Diagonal ties brace the columns of an indoor gantry frame, and this part anchors one end of a tie to a flat, upright steel face. The tie ends in an eye 50 mm wide and 12.7 thick, with a 17.5 hole whose centre lies 65 from that face. One M16 x 30 screw passes through the eye and is put in from the eye's side. The tie leaves at 7 to 45 degrees from the horizontal and swells to 60 in diameter from 60 beyond the hole. It pulls or pushes with up to 10 kN when the gantry's bridge runs into its end buffers. We need 408 a year.

The screw comes from one side, so the lug itself is the nut. Its 19.05 mm plate takes the 17.3 mm of M16 thread that the eye leaves over.

The eye lies beside the lug, so the pull is 15.9 off the plate's middle. That bends the root with 10 kN x 15.9 = 159 Nm, or 38 MPa on a section of 70 x 19.05. At 45 degrees the crosswise part, 7.1 kN on a lever of 65, adds 30 MPa. S355 carries both easily, and the square end gives a weld 70 long on each side.

The free end is round about the hole with a radius of 35. It looks the same to a tie at any angle and stays clear of the pipe, which begins at 60. The outline is laser-cut; the hole is then drilled and tapped.

CAD program (build123d, mm):

```python
"""Tie lug. The origin is the hole's centre; the end at x = 65 is welded to the steel face."""

from build123d import *

T19 = 19.05
LUG_REACH = 65
LUG_W = 70
CUT = Mode.SUBTRACT


def pierce(diameter, points=((0, 0),)):
    with Locations(*points):
        Circle(diameter / 2, mode=CUT)


def panel(xs, ys, radius=0, mode=Mode.ADD):
    with Locations((sum(xs) / 2, sum(ys) / 2)):
        size = abs(xs[1] - xs[0]), abs(ys[1] - ys[0])
        RectangleRounded(*size, radius, mode=mode) if radius else Rectangle(*size, mode=mode)


width = LUG_W
reach = LUG_REACH
thickness = T19
hole = 16

with BuildPart() as plate:
    with BuildSketch():
        Circle(width / 2)
        panel((0, reach), (-width / 2, width / 2))
        pierce(hole)
    extrude(amount=thickness)

result = plate.part
```
